A spraying robot carries 300 L of pesticide mix; 100 tanks a year. Datum: tray surface at the robot's middle; x right, y towards the mast, z up, mm.

- Tray corners, inside: x ±271, y −700 and 258.
- Saddle: x ±250, y 500 to 580, top at z 134.
- Pump between tray and mast: up to z 45.
- Room: x ±300, y −715 to 795, z up to 560.
- Hold-down strap: 30 wide, over the top at y −410.
- Lid ring at (0, 528): 308 outside, 224 bore, six 3.5 screws on a 296 circle; lid 280.
- Weld-in fittings facing down: spigot 50 at (125, 410, 0), 42 at (15, 340, 134), 28 at (125, 338, 0).
- Facing the mast, spigot 28: x −110, z 48; x 58 and −185, z 282.
- Must empty through the 50 spigot.

Standing only on the tray, the tank would be tall. I let it step up to z 134 at y 250 and run on over the pump to y 770, resting on the saddle. Its top is then at 510 mm, and 300 L leave 57 mm of air.

At 100 a year I rotomould it in HDPE with a 7 mm wall. A bead around the body is its widest line, so the mould parts there and both halves draw.

The foot is set in 4 mm for play in the tray. A trough 120 mm wide carries the floor out to the 50 mm outlet. The floor is level, so the last film has to be rinsed out.

Two grooves 14 mm deep cross the top and sides; one keeps the strap in place. The lid sits in a recess 26 mm deep, over a 240 mm opening that admits an arm. Openings are cut after moulding.

The model, in CadQuery:

```python
"""Tank."""

import math
import cadquery as cq

TRAY_Z = 538
TANK_X, TANK_Y, TANK_TOP, TANK_R, TANK_WALL = 271, (-700, 770), 1048, 65, 7
BEAD_Z, BEAD_OUT, BEAD_H, BEAD_FLANK = 712, 9, 80, 33
TUB_END, TUB_R, TUB_IN = 250, 20, 4  # the foot is set in to leave play in the tray, and steps up over the pump
GROOVES, GROOVE_DEPTH, GROOVE_FLANK = ((-410, 44), (-150, 110)), 14, 30  # place and floor width
LID_Y = 528
FILLER_D = 330
FILLER_DEPTH = 26
OPENING_D = 240
RING_PCD = 296
RING_PILOT = 2.7
SUMP_X, SUMP_Y, TROUGH_W, ROOT_R = 125, 410, 120, 8  # a trough leads over the tray's edge to the sump
SUMP_SPIGOT = 50
OUTLET, FILL = (SUMP_X, SUMP_Y, TRAY_Z), (15, 340, BEAD_Z - BEAD_H / 2)  # G1 ports
AGITATOR, LEVEL = (-110, TUB_END, 586), (SUMP_X, 338, TRAY_Z)  # G1/2 ports
RETURN, BYPASS = [(x, TANK_Y[1], 820) for x in (58, -185)]  # from the relief valve and the pump's safety valve
LARGE_BOSS, SMALL_BOSS = (52, 42), (38, 28)  # flange and spigot of the spin-weld bosses
LARGE_PORTS = ((FILL, (0, 0, -1)),)  # place and way out
SMALL_PORTS = ((AGITATOR, (0, 1, 0)), (LEVEL, (0, 0, -1)), (RETURN, (0, 1, 0)), (BYPASS, (0, 1, 0)))
TANK_PORTS = [(OUTLET, (0, 0, -1), SUMP_SPIGOT)] + [(*p, LARGE_BOSS[1]) for p in LARGE_PORTS] + [(*p, SMALL_BOSS[1]) for p in SMALL_PORTS]
SIDES = (-1, 1)


def outline(*corners):
    """A face through corners (u, v) or (u, v, fillet radius)."""
    face = cq.Sketch().polygon([c[:2] for c in (*corners, corners[0])])
    for u, v, radius in (c for c in corners if len(c) == 3):
        face = face.vertices(cq.selectors.NearestToPointSelector((u, v, 0))).fillet(radius).reset()
    return face


def tank_body(inset):
    """The tank's outside, or what lies inset within it; its floor is z = 0."""
    r, top, bead = TANK_R - inset, TANK_TOP - TRAY_Z, BEAD_Z - TRAY_Z
    x, z, (y0, y1) = TANK_X - TANK_R, top - TANK_R, TANK_Y
    lean = inset * math.tan(math.atan2(GROOVE_DEPTH, GROOVE_FLANK) / 2)
    ridge = []
    for y, width in GROOVES:
        floor, lip = width / 2 + lean, width / 2 + lean + GROOVE_FLANK
        ridge += [(y - lip, r, 30 - inset), (y - floor, r - GROOVE_DEPTH, 15 + inset), (y + floor, r - GROOVE_DEPTH, 15 + inset), (y + lip, r, 30 - inset)]
    skyline = (
        outline((y0 + TANK_R, 0), (y1 - TANK_R, 0), (y1 - TANK_R, r), *reversed(ridge), (y0 + TANK_R, r))
        .push([(y0 + TANK_R, 0), (y1 - TANK_R, 0)])
        .circle(r)
        .reset()
        .push([(0, -r)])
        .rect(4 * y1, 2 * r, mode="s")
        .reset()
        .clean()
    )

    body = cq.Workplane("XY", origin=(0, (y0 + y1) / 2, bead)).box(2 * x, y1 - y0 - 2 * inset, z - bead, centered=(True, True, False))
    body = body.union(cq.Workplane("YZ", origin=(-x, 0, z)).placeSketch(skyline).extrude(2 * x))
    for side in SIDES:
        shoulder = cq.Workplane("YZ", origin=(side * x, 0, z)).placeSketch(skyline).revolve(90, (0, 0, 0), (side, 0, 0))
        flat = cq.Plane((side * x, 0, z), (0, 1, 0), (0, 0, -side))
        wall = cq.Workplane(flat).placeSketch(skyline).extrude(side * (z - bead))
        body = body.union(shoulder).union(wall)

    out = BEAD_OUT - TUB_R + (TUB_R - inset) / math.cos(math.radians(BEAD_FLANK))
    rim = cq.Sketch().rect(2 * (TANK_X + out), y1 - y0 + 2 * out).vertices().fillet(TANK_R + out).reset()
    upper, lower = [
        cq.Workplane(cq.Plane((0, (y0 + y1) / 2, bead), (1, 0, 0), (0, 0, reach))).placeSketch(rim).extrude(abs(reach), taper=BEAD_FLANK)
        for reach in (BEAD_H / 2 + 10, inset - BEAD_H / 2)
    ]
    belt = (
        upper.union(lower)
        .edges()
        .filter(lambda e: e.BoundingBox().zlen < 0.1 and e.Center().z < bead + 1)
        .fillet(TUB_R - inset)
    )
    body = body.union(belt)

    flank, near, far, corner, half = TANK_X - TUB_IN - inset, y0 + TUB_IN + inset, TUB_END - inset, r - TUB_IN, TROUGH_W / 2 - inset
    trough = [(SUMP_X + half, far, 2 * ROOT_R + inset), (SUMP_X + half, SUMP_Y + half, half - 10), (SUMP_X - half, SUMP_Y + half, half - 10), (SUMP_X - half, far, 2 * ROOT_R + inset)]
    tub = (
        cq.Workplane("XY", origin=(0, 0, inset))
        .placeSketch(outline((-flank, near, corner), (flank, near, corner), (flank, far, corner), *trough, (-flank, far, corner)))
        .extrude(bead - inset)
        .edges("<Z")
        .fillet(TUB_R - inset)
    )
    body = body.union(tub)
    for root, radius in (((-SUMP_X, far, bead - BEAD_H / 2 + inset), ROOT_R), ((0, y1 - inset, bead + BEAD_H / 4), 16)):
        body = body.edges(cq.selectors.NearestToPointSelector(root)).fillet(radius + inset)

    filler = (
        cq.Workplane("XY", origin=(0, LID_Y, top - FILLER_DEPTH - inset))
        .circle(FILLER_D / 2 + inset)
        .extrude(60)
        .edges("<Z")
        .fillet(10 + inset)
    )
    return body.cut(filler).edges(">Z and %CIRCLE").fillet(11 - inset)


tank = tank_body(0).cut(tank_body(TANK_WALL))
seat = cq.Workplane("XY", origin=(0, LID_Y, TANK_TOP - TRAY_Z - FILLER_DEPTH))
tank = tank.cut(seat.circle(OPENING_D / 2).extrude(-30, combine=False))
tank = tank.cut(seat.polarArray(RING_PCD / 2, 0, 360, 6).circle(RING_PILOT / 2).extrude(-30, combine=False))
for (x, y, z), out, d in TANK_PORTS:
    port = cq.Workplane(cq.Plane((x, y, z - TRAY_Z), (1, 0, 0), out)).workplane(offset=1)
    tank = tank.cut(port.circle(d / 2).extrude(-3 * TANK_WALL))

result = tank
```
